A laser diode has to be focused on a fibre and then fixed for good. Please design the carrier that makes this possible.

The diode is a TO-56 can: header 5.6 mm across and 1.2 thick, then a welded brim 4.4 across and 0.25 thick, then a 3.6 can with a lens, reaching 3.6 in front of the header. Its leads go out at the rear. The header's front face is the datum. A stainless sleeve, 6.8 bore and 5.5 long, begins 1.1 in front of it and ends against a flange at 6.6. The carrier slides in this sleeve by 1 mm either way for focus, and is then laser welded to it. A circuit board's edge lies 3.9 behind the datum.

The diode gives off 0.14 W, which must pass into the sleeve. We build 50,000 a year.

Focus needs a true sliding fit, and fixing needs a weld, so this is a plain turned tube in stainless 304. Its outside and the diode's seat are cut in one chucking to keep the beam on the axis.

The outside is 6.76 mm, 0.04 under the sleeve's bore. The header lies in a 5.64 seat against a shoulder 0.5 wide, where it is spot welded; heat leaves the same way. In front of the shoulder the bore is 4.6, so the 4.4 brim passes and the header sits flat.

The tube is 7.5 long. It reaches 4.8 ahead of the datum, which puts 3.7 in the sleeve at mid travel and 2.7 at the rear end of it. At the front end the flange is still 0.8 away. Behind, it ends 2.7 from the datum and clears the board by 1.2, enough for the 1 mm of travel.

CAD program (FreeCAD, mm):

```python
"""Diode holder, from its rear end; Z runs forward, and the header's front face lies at Z = 2.7."""

import FreeCAD as App
import Part
from FreeCAD import Vector

SLIP = 0.04
HOLDER_D = 6.8
HOLDER_L = 7.5
HOLDER_BORE = 4.6
HEADER_D = 5.6
HEADER_T = 1.2
HEADER_IN = 1.5

d, seat, floor = HOLDER_D - SLIP, HEADER_D + SLIP, HEADER_IN + HEADER_T

body = Part.makeCylinder(d / 2, HOLDER_L)
bore = Part.makeCylinder(HOLDER_BORE / 2, HOLDER_L)
pocket = Part.makeCylinder(seat / 2, floor)

result = body.cut(bore).cut(pocket)
Part.show(result)
```
